Small lamps beside each tray of a serving robot show guests which order is theirs. A lens closes each lamp's window in the pillar.

Datum: the ends of two screw bosses behind the window, 110 mm apart and centred on it.
- Window: 92.8 x 18.8 mm with round ends, in a 3 mm wall whose outer face is 10 mm in front of the datum.
- Lamp board: 120 x 20 mm, with LEDs on its front. One 2.9 mm tapping screw per boss must hold board and lens together, from behind.
- The lens should be felt by a wiping cloth as a smooth rise of no more than 2 mm.
- Dishes knock against it; it is wiped with detergent.
- 6,000 a year.

Knocks from dishes rule out brittle acrylic, so I mould this in polycarbonate. At 6,000 a year a small tool is soon paid for.

The lens is a hollow cap with a thin ear at each end. The ears, 1.5 mm thick, are trapped between bosses and board, so the two existing screws hold everything and none show outside. Their 3.2 mm holes are 110 mm apart.

From the board to its face the cap is 12.5 mm tall, which brings it 1 mm out of the window. A 1.2 mm radius round the face lets a cloth pass over. The cap is 91.8 x 17.8 mm at the front and widens by 1 degree toward the board to release from the mould. About 0.5 mm stays free all round in the window. The 1.5 mm wall is the same thickness as the ears, so the moulding cools evenly, and the hollow leaves room for the LEDs.

CAD program (OpenSCAD, mm):

```openscad
// Lamp lens.

$fn = 96;

DRAFT = 1;
LINER_X = 189;
LAMP = [92, 18];
LAMP_SCREW_Y = 55;
LAMP_SEAT_X = 199;
LAMP_BOARD = [120, 20];
LAMP_EAR_T = 1.5;

LENS_H = LAMP_SEAT_X + LAMP_EAR_T - LINER_X + 1;
EAR_W = 10;
EDGE_R = 1.2;
SCREW_D = 3.2;
eps = 0.01;

// Hulls a round child at both ends of a slot.
module slot(spacing) {
    hull()
        for (x = [-spacing / 2, spacing / 2])
            translate([x, 0, 0]) children();
}

// Radius of the lamp body's round ends at height z, t inside its skin.
function body_r(t, z) = LAMP[1] / 2 - 0.1 - t + (LENS_H - t - z) * tan(DRAFT);

// z = 0 lies on the lamp's board.
module lamp_body() {
    arc_x = body_r(0, LENS_H - EDGE_R) - EDGE_R / cos(DRAFT);
    steps = 24;
    slot(LAMP[0] - LAMP[1])
        rotate_extrude()
            polygon(concat(
                [[0, 0], [body_r(0, 0), 0]],
                [for (i = [0:steps])
                    let (a = DRAFT + (90 - DRAFT) * i / steps)
                    [arc_x + EDGE_R * cos(a), LENS_H - EDGE_R + EDGE_R * sin(a)]],
                [[0, LENS_H]]
            ));
}

module lamp_cavity(t) {
    slot(LAMP[0] - LAMP[1])
        translate([0, 0, -eps])
            cylinder(h = LENS_H - t + eps, r1 = body_r(t, -eps), r2 = body_r(t, LENS_H - t));
}

difference() {
    union() {
        slot(LAMP_BOARD[0] - EAR_W)
            cylinder(h = LAMP_EAR_T, d = EAR_W);
        lamp_body();
    }
    lamp_cavity(LAMP_EAR_T);
    for (x = [-LAMP_SCREW_Y, LAMP_SCREW_Y])
        translate([x, 0, -eps])
            cylinder(h = LAMP_EAR_T + 2 * eps, d = SCREW_D);
}
```
